Inside a pool robot, each of two pumps ends in a round plastic duct, 45.8 mm across, that should be steadied from below against the shell. The shell offers two bosses, 6.2 mm across with cored holes for 2.9 mm screws, 48 mm to each side of the duct's axis. Their faces look down and lie 13 mm below the axis. Turning the jet upward pushes the duct down with about 0.3 N, so knocks in handling matter more than the pump. The part is fitted by hand from underneath and stays in chlorinated water.

The bosses lie below the duct's axis, so a strap from one to the other has to dip under the duct. The clamp is a saddle of 23 mm radius, 0.1 mm clear of the duct, with a flat ear to each side. It steadies the duct without squeezing it out of round, which would bring it on to the impeller.

It is one PC moulding, 104 mm long and 6.8 mm wide, with saddle and ears 2.4 mm thick. The ears are long, about 26 mm from saddle to screw, so a 1.6 mm rib runs under each and deepens toward the saddle, where a knock bends it most.

Each ear has a 3.3 mm hole for a screw driven from below. The sides taper by 1° downward. Everything faces up or down, so the mould needs no slides.

The part in CadQuery (millimetres):

```python
"""Duct clamp. A saddle about the duct's axis (x), with an ear to each side."""

import cadquery as cq

DRAFT = 1
PUMP_Z = 135
DUCT_D = 41.5
DUCT_WALL = 2.2
CLAMP_Y = 48
CLAMP_Z = 122
CLEAR_D = 3.3

r, ear = DUCT_D / 2 + DUCT_WALL + 0.05, CLAMP_Z - PUMP_Z

# Drafted blocks start at the ears' flat side and narrow downward
down = cq.Plane(origin=(0, 0, ear), xDir=(1, 0, 0), normal=(0, 0, -1))
outline = cq.Sketch().rect(2 * 3.4, 2 * (CLAMP_Y + 3.9)).vertices().fillet(2)
envelope = cq.Workplane(down).placeSketch(outline).extrude(20, taper=DRAFT)
web = cq.Workplane(down).rect(2 * 0.8, 2 * CLAMP_Y).extrude(10, taper=DRAFT)

# Saddle and ears
ears = cq.Workplane("YZ").center(0, ear - 1.2).rect(2 * CLAMP_Y + 8, 2.4).extrude(4, both=True)
body = cq.Workplane("YZ").circle(r + 2.4).extrude(4, both=True).union(ears).intersect(envelope)

# A rib under each ear
for side in (1, -1):
    rib = (
        cq.Workplane("YZ")
        .polyline([
            (side * 18, ear - 1),
            (side * (CLAMP_Y - 4.5), ear - 1),
            (side * (CLAMP_Y - 4.5), ear - 3),
            (side * 15, -r + 3.6),
        ])
        .close()
        .extrude(2, both=True)
        .intersect(web)
    )
    body = body.union(rib)

# Duct bore and screw holes
bore = cq.Workplane("YZ").circle(r).extrude(5, both=True)
holes = (
    cq.Workplane("XY", origin=(0, 0, ear + 1))
    .pushPoints([(0, CLAMP_Y), (0, -CLAMP_Y)])
    .circle(CLEAR_D / 2)
    .extrude(-4)
)

result = body.cut(bore).cut(holes)
```
